Where a robot's arm reaches the end of its travel, it strikes a rubber pad in front of a cast aluminium lug. This part carries the pad and lies between it and the lug. The datum is the edge where the lug's top meets its front face.

- Lug: face 28 mm high and about 36 mm wide, square to the top. The edge itself is relieved by 3 × 3 mm.
- Two M5 threads in the top, 11 mm behind the face and 9 mm either side of the middle.
- Pad: 32 mm wide, 20 mm high, 12 mm thick, glued on, from 3 to 23 mm below the top.
- Load: about 10 kN at the drive's peak torque, and an estimated 58 kN in an overrun at full speed, square to the pad.
- Oil, dust and weld spatter.
- 6,000 a year.

The blow should go straight through into the lug, so this piece only has to be a flat plate backed by metal. Over the pad's 32 × 20 mm, 58 kN is 91 MPa of plain compression, which mild sheet takes. The screws then carry none of it and merely keep the pad in place.

A strip of 3 mm DC01, laser cut and folded once, does this without a press tool. The inside radius of 3 mm sits in the lug's relieved edge, so both legs lie flat. The front leg ends 23 mm down, level with the pad's lower edge and still backed by the face. The top leg is 20 mm long. Its 5.5 mm holes leave 6 mm of metal behind them, and the screw heads stay clear of the bend. The width equals the pad's. Paint is left off where the pad is glued.

The model, in build123d:

```python
"""Stop angle. It lies on the lug's top, z = 0, and hangs down before its face, x = 0."""

from build123d import *

CLEARANCE = {3: 3.4, 4: 4.5, 5: 5.5, 6: 6.6, 8: 9, 10: 11, 12: 13.5}  # ISO 273 medium


def grid(xs, ys):
    return [(x, y) for x in xs for y in ys]


def outline(corners):
    """A face from corners (x, y) or (x, y, radius)."""
    face = Face(Wire.make_polygon([c[:2] for c in corners]))
    face = face if face.normal_at().Z > 0 else Face(Wire.make_polygon([c[:2] for c in corners[::-1]]))
    for x, y, *r in corners:
        if r and r[0]:
            face = face.fillet_2d(r[0], [face.vertices().sort_by_distance((x, y, 0))[0]])
    return face


PLATE_T = 3
PAD_W = 32
PAD_H = 20
ANGLE_L = 20
ANGLE_SPOTS = grid([-11], (-9, 9))
BEND_R = 3

low = -BEND_R - PAD_H
with BuildPart() as angle:
    with BuildSketch(Plane.XZ):
        add(outline([(-ANGLE_L, 0), (0, 0, BEND_R), (0, low), (PLATE_T, low), (PLATE_T, PLATE_T, BEND_R + PLATE_T), (-ANGLE_L, PLATE_T)]))
    extrude(amount=PAD_W / 2, both=True)
    with Locations(*ANGLE_SPOTS):
        Hole(CLEARANCE[5] / 2)

result = angle.part
```
